On a small tracked robot, a track wheel and a swinging arm share one axle line but turn separately. This part carries the wheel and turns in the hull, while the arm's 25 mm shaft passes through it. Positions are along the axis, in mm from the robot's middle.
- Two ball bearings, 40 × 62 × 12, at 103–115 and 128–140.
- Lip seal for a 45 mm shaft at 141–149.
- Track wheel: bore 40, hub from 150 to 200, key 8 × 7 × 40 centred at 175.
- Drive gear at 87–103: bore 40 with four flats 36 apart.
- Shaft bushes at both ends, 25 × 28 × 21.5, each with a flange 1.5 thick. With these flanges, everything stays between 80 and 208.
- 80 N m peak from gear to wheel; 2000 N radial, from belt pull and weight.
- Gear and wheel must come off for service.
- Twenty a year.

The part is a hollow shaft that must pass torque and leave room for another shaft inside. I turn it from C45 bar, 123 mm long, 40 mm outside and 26 mm inside, with a 28 mm bush seat 20 mm deep in each end.

One 45 mm collar, from 140 to 150, does three jobs: it stops the outer bearing, runs under the seal and stops the wheel. From there the gear and bearings slide on from one end and the wheel from the other. Grooves for standard 40 mm circlips hold them, so both come off without a press.

Four milled flats take the gear. The wheel's keyway is 4 mm deep: 80 N m/20 mm = 4000 N on 4 × 32 mm, or 31 MPa. The wall is thinnest where the keyway passes over the outer bush seat, at 2 mm. A larger key would cut deeper there, so I keep to 8 × 7.

The part in OpenSCAD (millimetres):

```openscad
// Sprocket hub. z is measured from the robot's middle.

$fn = 96;
eps = 0.01;

LEAD_IN = 0.5;
BEARING_6908 = [40, 62, 12];  // bore, outside, width
CIRCLIP_40 = [37.5, 1.75, 46];  // DIN 471: groove, thickness, outside
SPROCKET_HUB = [150, 200];
HUB_D = 40;
HUB_BORE = 26;
HUB_SEAL_D = 45;
HUB_X = [83, 206];
HUB_BEARING_X = [103, 128];
HUB_BUSH = [25, 28, 21.5, 35, 1.5];  // bore, outside, length, flange, flange thickness
KEY_W = 8;  // DIN 6885; smaller than its 12 x 8 for a 40 mm shaft, to spare the wall
KEY_H = 7;
KEY_SINK = 4;
HUB_KEY_X = 175;  // the sprocket's key
HUB_KEY_L = 40;
HUB_FLATS = 36;  // four flats turn the track gear, with 49 MPa at 80 N m
TRACK_GEAR_X = 87;

HUB_SHOULDER = HUB_BEARING_X[1] + BEARING_6908[2];
HUB_CLIP_X = [TRACK_GEAR_X - CIRCLIP_40[1], SPROCKET_HUB[1]];

z0 = HUB_X[0];
z1 = HUB_X[1];
r = HUB_D / 2;
seat = HUB_BUSH[1] / 2;
depth = HUB_BUSH[2] - HUB_BUSH[4];
groove = CIRCLIP_40[0];
thickness = CIRCLIP_40[1];

function xy(p) = [p[0], p[1]];
function toward(a, b, distance) = a + distance * (b - a) / norm(b - a);

// A turned piece's outline as [radius, z]; a third number chamfers that corner.
module half_section(points) {
    n = len(points);
    polygon([
        for (i = [0 : n - 1])
            let (
                p = xy(points[i]),
                before = xy(points[(i + n - 1) % n]),
                after = xy(points[(i + 1) % n]),
                edge = points[i][2]
            )
            each len(points[i]) > 2
                ? [toward(p, before, edge), toward(p, after, edge)]
                : [p]
    ]);
}

module body() {
    rotate_extrude()
        half_section([
            [seat, z0, LEAD_IN],
            [r, z0, LEAD_IN],
            [r, HUB_SHOULDER],
            [HUB_SEAL_D / 2, HUB_SHOULDER, LEAD_IN],
            [HUB_SEAL_D / 2, SPROCKET_HUB[0]],
            [r - 0.01, SPROCKET_HUB[0]],
            [r - 0.01, z1, LEAD_IN],
            [seat, z1, LEAD_IN],
            [seat, z1 - depth],
            [HUB_BORE / 2, z1 - depth],
            [HUB_BORE / 2, z0 + depth],
            [seat, z0 + depth]
        ]);
}

module clip_groove() {
    rotate_extrude()
        translate([groove / 2, 0])
            square([r + 1 - groove / 2, thickness + 0.1]);
}

module keyway() {
    translate([r - KEY_SINK, 0, HUB_KEY_X])
        rotate([90, 0, 90])
            linear_extrude(KEY_H)
                hull()
                    for (side = [-1, 1])
                        translate([0, side * (HUB_KEY_L - KEY_W) / 2])
                            circle(d = KEY_W);
}

module flats() {
    translate([0, 0, z0 - eps])
        linear_extrude(HUB_BEARING_X[0] - z0 + eps)
            difference() {
                circle(r + 1);
                square(HUB_FLATS, center = true);
            }
}

difference() {
    body();
    for (z = [HUB_CLIP_X[0] - 0.1, HUB_CLIP_X[1]])
        translate([0, 0, z])
            clip_groove();
    keyway();
    flats();
}
```
